A stainless kitchen board stands on four of these, which must keep it from sliding on a smooth worktop or scratching it. Each one goes by hand, without tools or glue, into a 4 mm hole in a 1 mm thick flange; the hole's centre is 9 mm from the flange's nearest edge. Above the flange there are 7 mm free before a moving rod, and below it the foot may take up to 3 mm: the worktop stops the handle of the board's cutting arm, and on taller feet the arm's wire would kink over the board's side before the handle lands. One foot carries up to about 40 N, and it meets water, detergent and fat. The yearly need is 200,000.

Grip, a soft contact and a push fit all point to one piece of rubber. EPDM stands up to water and detergent; its contact with fat has to be tested.

The pad is 9 mm across and 2 mm high, and stays 4.5 mm inside the flange's edge. Its lower rim is rounded to 0.8 mm, which leaves a 7.4 mm face: 40 N / 43 mm² = 0.9 MPa.

The neck fills the 4 mm hole and is as long as the flange is thick. Above it a 5.2 mm barb overlaps the hole by 0.6 mm all round. The barb's top millimetre tapers to 3.8 mm, so it finds the hole before it has to squeeze. It ends 3.5 mm above the flange, half of the room there.

The feet are compression moulded, with the mould parted at the pad's shoulder. The barb is small enough to strip out of the upper half.

CAD program (FreeCAD, mm):

```python
"""Foot."""

import FreeCAD as App
import Part
from FreeCAD import Vector

SHEET = 1
FOOT_HOLE = 4
PAD_D, PAD_H, PAD_R = 9, 2, 0.8
BARB_D, BARB_H, BARB_LEAD, BARB_TIP = 5.2, 3.5, 1, 3.8

top = SHEET + BARB_H

pad = Part.makeCylinder(PAD_D / 2, PAD_H, Vector(0, 0, -PAD_H))
bottom_edges = [e for e in pad.Edges if e.BoundBox.ZMax < -PAD_H / 2]
pad = pad.makeFillet(PAD_R, bottom_edges)

neck = Part.makeCylinder(FOOT_HOLE / 2, SHEET)
barb = Part.makeCylinder(BARB_D / 2, BARB_H - BARB_LEAD, Vector(0, 0, SHEET))
lead = Part.makeCone(BARB_D / 2, BARB_TIP / 2, BARB_LEAD, Vector(0, 0, top - BARB_LEAD))

foot = pad.multiFuse([neck, barb, lead]).removeSplitter()

result = foot
Part.show(result)
```
